On the back of a glove finger, a sprung plunger feels how far the finger is bent. Your part is what it pushes against, fixed to the finger beyond the joint.

Origin on the cloth, x toward the fingertip. The finger folds at x = 2, from 15 degrees back to 90 degrees forward. The plunger is 3.4 mm thick with a round nose, runs along x at a height of 6 mm, and pushes with at most 2 N. With the finger straight it should meet your part at x = 7.5 to 7.6. It follows until the finger has bent about 30 degrees and then stops. Its housing reaches forward to x = 0.5 and must not be hit. A woven tape, 9 mm wide, runs under the part as far as x = 10 and should be caught with it. Knocks and sleeves are part of life here. We need 100,000 a year.

As the finger bends, the contact point climbs the anchor's face: from 6 mm up to about 9 mm at 30 degrees. The anchor is therefore an upright block, 14 mm high, so the plunger stays well below its rounded top edge. Bent back by 15 degrees, the top still clears the housing by some 3 mm.

It is 5.5 mm thick and 9.5 mm wide. The inside is hollow from below with 1.2 mm walls, which avoids sink marks and lets a plain two-part mould make it. ABS is stiff and tough enough for 2 N and for knocks.

A flange 1.2 mm thick reaches 3 mm out before and behind the block, each side with two 1.1 mm stitch holes. The rear pair goes through tape and cloth together. The stitches lie 8.5 mm apart along the finger, so the plunger's push does not rock the block.

CAD program (build123d, mm):

```python
"""Anchor. A thin upright block, hollow from below, on two flanges."""

from build123d import *

INSIDE_R = 0.6
DRAFT = 1
STITCH_D = 1.1
SENSOR_W = 10.6
ANCHOR_REAR, ANCHOR_L, ANCHOR_W, ANCHOR_H, ANCHOR_WALL = 7.5, 5.5, 9.5, 14, 1.2
FLANGE_L, FLANGE_Y = 3, 3.5  # flat ends with two holes each, through which the block is sewn on
ANCHOR_FLANGES = [(ANCHOR_REAR, -1, FLANGE_L), (ANCHOR_REAR + ANCHOR_L, 1, FLANGE_L)]


def flange_holes(flanges):
    return [(root + way * (reach - FLANGE_L / 2), y) for root, way, reach in flanges for y in (-FLANGE_Y, FLANGE_Y)]


middle = ANCHOR_REAR + ANCHOR_L / 2
with BuildPart() as anchor:
    with BuildSketch():
        with Locations((middle, 0)):
            RectangleRounded(ANCHOR_L, ANCHOR_W, 1.5)
    extrude(amount=ANCHOR_H, taper=DRAFT)
    fillet(anchor.faces().sort_by(Axis.Z)[-1].edges(), 1)
    with BuildSketch():
        with Locations((middle, 0)):
            RectangleRounded(ANCHOR_L + 2 * FLANGE_L, SENSOR_W, 1)
    extrude(amount=ANCHOR_WALL)
    with BuildSketch():
        with Locations((middle, 0)):
            RectangleRounded(ANCHOR_L - 2 * ANCHOR_WALL, ANCHOR_W - 2 * ANCHOR_WALL, 1)
    extrude(amount=ANCHOR_H - ANCHOR_WALL, taper=DRAFT, mode=Mode.SUBTRACT)
    fillet(anchor.faces(Select.LAST).sort_by(Axis.Z)[-1].edges(), INSIDE_R)
    with Locations(*flange_holes(ANCHOR_FLANGES)):
        Cylinder(STITCH_D / 2, 3 * ANCHOR_WALL, mode=Mode.SUBTRACT)

result = anchor.part
```
